The front body of a drone needs an outer skin round its sides and belly; a hatch covers the top, 55° to either side. x runs aft from the nose joint. Angles run from the right side, with 90° at the top.

- Round frames 198.3 mm across stand on carbon tubes, which hardly change length.
- Nose and rear fairing leave x 0 to 942 at 20 °C; outside diameter up to 202 mm. The rear fairing is nylon, glued to the tubes only from x 1260 aft, so its front end comes 1 mm forward at 50 °C.
- It can be glued on the frame at x 536. Frames at x 8 and 932 take screws at 225° and 315°, with shoulders 4 mm across and 1 mm high.
- Panel units with 16 mm bodies: x 836, 870 and 904 at -8°; x 870 at 188°.
- Air load is slight, but the skin is handled often.
- -60 to 50 °C.
- Two a year.

Handling asks for a tough skin, and two a year don't pay for a mould. Polycarbonate sheet of 0.8 mm is cut flat by laser and rolled warm to 200 mm outside. It wraps 249.6° and leaves 0.2° to the hatch on each side.

Length changes rule the fastening. Polycarbonate shrinks 0.55% against carbon from 20 to -60 °C. Glued at x 536, the skin moves 2.9 mm at the front screws and 2.2 mm at the rear ones. There it has slots 4.6 mm wide, long enough for that travel either way. The screws' 1 mm shoulders leave 0.2 mm over the sheet, so it slides under their heads. The panel holes are 16.3 mm.

Heat sets the length. At 50 °C the skin's front end grows 1.1 mm and its rear end 0.8 mm, and the rear fairing comes 1 mm to meet it. With only 0.2 mm at each end, the skin would be 0.9 mm too long in front and 1.6 mm behind, and would press on both neighbours. So at 20 °C it leaves 1.2 mm in front and 2.2 mm behind, and is 938.6 mm long. At 50 °C that leaves 0.1 mm in front and 0.4 mm behind. A wider front gap would thin the 1.6 mm of sheet ahead of the front slots, so this gap is set with a gauge when the skin is glued.

The part in CadQuery (millimetres):

```python
"""Front shell. z runs aft from the middle of its room, which is x 471 from the nose joint; x points right and y up.

The stations in NOSE_X, WAIST_X, FRAME_X and PANEL count from a point 960 ahead of the nose joint.
"""

import math
import cadquery as cq

SHELL = 0.8
COLD_SHRINK = 0.0055  # of polycarbonate against carbon, from 20 to -60 C
NOSE_X = (340, 650, 960)
POD_R = 100
WAIST_X = (1902, 2250)
HATCH_HALF, SEAM = 55, 0.2  # degrees
SLIP = 0.6
FRAME_X = (952, 968, 1232, 1496, 1760, 1892)
FIXED_FRAME = 3
SLIDING_FRAMES = (1, 5)
SHOULDER = (4, 1)
PANEL_HOLE, PANEL = 16, {"Charge socket": (1796, -8), "Arming plug": (1830, -8), "Array isolator": (1864, -8), "Master switch": (1830, 188)}  # x, and degrees from the right side


def sin(degrees):
    return math.sin(math.radians(degrees))


def cos(degrees):
    return math.cos(math.radians(degrees))


def polar(radius, degrees):
    return radius * cos(degrees), radius * sin(degrees)


def radial(z, angle, radius=0):
    return cq.Plane(origin=(*polar(radius, angle), z), xDir=(0, 0, 1), normal=(*polar(1, angle), 0))


END_GAPS = (1.2, 2.2)  # to the nose and to the rear fairing at 20 C; at 50 C they all but close
FRONT_MIDDLE, FRONT_L = (NOSE_X[2] + WAIST_X[0]) / 2, WAIST_X[0] - NOSE_X[2] - sum(END_GAPS)


def shell_slots(angles):
    """Slots at a shell's ends, as long either way as it shrinks."""
    slots = cq.Workplane("XY")
    width = SHOULDER[0] + SLIP
    for k in SLIDING_FRAMES:
        travel = 2 * COLD_SHRINK * abs(FRAME_X[k] - FRAME_X[FIXED_FRAME])
        for angle in angles:
            slots = slots.add(
                cq.Workplane(radial(FRAME_X[k] - FRONT_MIDDLE, angle, POD_R))
                .slot2D(travel + width, width)
                .extrude(5, both=True)
            )
    return slots.combine()


right, left = 90 - HATCH_HALF - SEAM, 90 + HATCH_HALF + SEAM
shell = (
    cq.Workplane("XY", origin=(0, 0, (END_GAPS[0] - END_GAPS[1] - FRONT_L) / 2))
    .moveTo(*polar(POD_R - SHELL, right))
    .threePointArc((0, SHELL - POD_R), polar(POD_R - SHELL, left))
    .lineTo(*polar(POD_R, left))
    .threePointArc((0, -POD_R), polar(POD_R, right))
    .close()
    .extrude(FRONT_L)
    .cut(shell_slots((225, 315)))
)
for x, angle in PANEL.values():
    shell = shell.cut(
        cq.Workplane(radial(x - FRONT_MIDDLE, angle, POD_R))
        .circle(PANEL_HOLE / 2 + 0.15)
        .extrude(5, both=True)
    )

result = shell
```
